We need the lower tray of a portable fibre splicer, 2,000 a year, used outdoors and sometimes dropped 0.3 m onto its feet. Datum: body centre, tray underside; millimetres.

- Case panels stand round it, inner faces at x ±56.8 and y ±58.8, lower edge at z 32. M3 screws enter at z 37.5: through the y faces at x −25 and 41, through the x faces at y ±49. Together they carry the 1.2 kg or so above the tray: up to 50 N in handling, and about 3,500 N in the drop, which the 4 mm of rubber under the tray stops in about 2 mm.
- Battery, 56 × 70 × 19, 150 g, centred at x −12, goes in from below. A groove in its +x side at y 20, 2.8 wide and 2.4 deep, runs from z 8 upwards. It must go in one way only.
- Battery door: M3 screws at x −12, y ±41. Contact block 11.6 × 5.6 above the pack at y −28.
- Control board: underside at z 29, 2.2 tapping screws at x −36 and 12, y ±31.
- Arc supply: tabs at z 8, same screws at x 38, y ±29; its body, 24 × 50, hangs 6 below the tabs.

All these seats belong in one piece, and 2,000 a year pays for a mould, so I choose PC-ABS with 2 mm walls. It is an open tray with the battery bay rising from the floor as an upturned box. The bay's roof then carries the control board on four bosses.

The bay is 57.2 × 71.2 at its mouth. With 1 degree of draft it is still 56.5 wide at the top of the pack. A rib in one side enters the pack's groove, so a reversed pack will not go in.

The panel screws need metal threads because they come out for service. Eight pads, 8 wide, thicken the wall behind them, with 4 mm holes for M3 inserts. Those holes lie across the mould's pull and are drilled in a jig, which saves slides. At 50 N the eight screws carry about 6 N each. The drop asks far more: 0.3 m stopped in 2 mm is 150 times the weight on average and about 300 times at the peak, so 1.2 kg presses with 3,500 N, or 440 N a screw. On the 4 × 4 mm that an insert bears on, that is 28 MPa, about half the yield strength of PC-ABS, so the pads hold. The door gets inserts too, in 8 mm bosses. Board and arc supply are rarely removed, so 1.75 pilot holes for tapping screws are enough.

The model, in CadQuery:

```python
"""Base. The tray's underside is at z 4 here, so each z is 4 more than in the brief."""

import cadquery as cq

HALF_X, HALF_Y, CORNER = 58, 60, 4
WALL = 2
DRAFT = 1
SHEET = 1.2
IN_X, IN_Y = HALF_X - SHEET, HALF_Y - SHEET
BASE_Z = 4
BASE_TOP = 45.5
PAD = 4.4
LOW_Z, SIDE_SCREWS_X, END_SCREW_Y = 41.5, (-25, 41), 49
BAY_X, BAY_Z, PACK, BAY_SLOT, BAY_SLOT_Y = -12, 24.5, (56, 70, 19), (12, 6), -28
BAY, BAY_KEY, BAY_KEY_Z = (PACK[0] + 1.2, PACK[1] + 1.2), (BAY_X + PACK[0] / 2, 20), 12.5
DOOR_SCREWS = [(BAY_X, y) for y in (-41, 41)]
BOARD_Z = 33
BOARD_SCREWS = [(BAY_X + x, y) for x in (-24, 24) for y in (-31, 31)]
ARC_X, ARC_Z, ARC_SCREW_Y = 38, 12, 29
PILOT = 1.75
INSERT_D = 4
BOSS = 5
SIDES = (1, -1)


def rounded(length, width, r):
    return cq.Sketch().rect(length, width).vertices().fillet(r)


def upward(z, x=0, y=0):
    return cq.Workplane("XY", origin=(x, y, z))


def downward(z, x=0, y=0):
    return cq.Workplane(cq.Plane(origin=(x, y, z), xDir=(1, 0, 0), normal=(0, 0, -1)))


def base_form():
    return (
        downward(BASE_TOP)
        .placeSketch(rounded(2 * IN_X, 2 * IN_Y, CORNER - SHEET))
        .extrude(BASE_TOP - BASE_Z, taper=0.6)
    )


floor = BASE_Z + WALL
cavity = (
    downward(BASE_TOP)
    .placeSketch(rounded(2 * (IN_X - WALL), 2 * (IN_Y - WALL), 1))
    .extrude(BASE_TOP - floor, taper=0.6)
)
base = base_form().cut(cavity)

inset = PAD / 2 + 0.5
side_pads = (
    upward(floor)
    .pushPoints([(x, s * (IN_Y - inset)) for s in SIDES for x in SIDE_SCREWS_X])
    .rect(8, PAD)
    .extrude(BASE_TOP - floor, taper=0.6)
)
end_pads = (
    upward(floor)
    .pushPoints([(s * (IN_X - inset), t * END_SCREW_Y) for s in SIDES for t in SIDES])
    .rect(PAD, 8)
    .extrude(BASE_TOP - floor, taper=0.6)
)
base = base.union(side_pads).union(end_pads)

# battery bay, open below, with the board's bosses on its roof
bay_walls = (
    upward(floor, BAY_X)
    .placeSketch(rounded(BAY[0] + 2 * WALL, BAY[1] + 2 * WALL, 3))
    .extrude(BAY_Z + WALL - floor, taper=DRAFT)
)
board_bosses = (
    upward(BAY_Z + WALL)
    .pushPoints(BOARD_SCREWS)
    .circle((BOSS + 0.5) / 2)
    .extrude(BOARD_Z - BAY_Z - WALL, taper=DRAFT)
)
base = base.union(bay_walls).union(board_bosses)

arc_screws = [(ARC_X, s * ARC_SCREW_Y) for s in SIDES]
door_bosses = upward(floor).pushPoints(DOOR_SCREWS).circle(INSERT_D).extrude(ARC_Z - floor, taper=DRAFT)
arc_bosses = upward(floor).pushPoints(arc_screws).circle(BOSS / 2).extrude(ARC_Z - floor, taper=DRAFT)
base = base.union(door_bosses).union(arc_bosses)

bay = upward(BASE_Z, BAY_X).placeSketch(rounded(*BAY, 1)).extrude(BAY_Z - BASE_Z, taper=DRAFT)
# a rib that lets the pack in one way only
key = downward(BAY_Z, *BAY_KEY).rect(4, WALL).extrude(BAY_Z - BAY_KEY_Z, taper=DRAFT)
slot = upward(BAY_Z, BAY_X, BAY_SLOT_Y).placeSketch(rounded(*BAY_SLOT, 1)).extrude(WALL)
base = base.cut(bay).union(key).cut(slot)

board_pilots = (
    downward(BOARD_Z).pushPoints(BOARD_SCREWS).circle(PILOT / 2).extrude(BOARD_Z - BAY_Z - 1.5)
)
arc_pilots = downward(ARC_Z).pushPoints(arc_screws).circle(PILOT / 2).extrude(ARC_Z - floor)
door_holes = upward(BASE_Z).pushPoints(DOOR_SCREWS).circle(INSERT_D / 2).extrude(ARC_Z - 2 - BASE_Z)
base = base.cut(board_pilots).cut(arc_pilots).cut(door_holes)

for s in SIDES:
    side_holes = (
        cq.Workplane("XZ", origin=(0, s * IN_Y, LOW_Z))
        .pushPoints([(x, 0) for x in SIDE_SCREWS_X])
        .circle(INSERT_D / 2)
        .extrude(s * (PAD + 1))
    )
    end_holes = (
        cq.Workplane("YZ", origin=(s * IN_X, 0, LOW_Z))
        .pushPoints([(t * END_SCREW_Y, 0) for t in SIDES])
        .circle(INSERT_D / 2)
        .extrude(-s * (PAD + 1))
    )
    base = base.cut(side_holes).cut(end_holes)

result = base
```
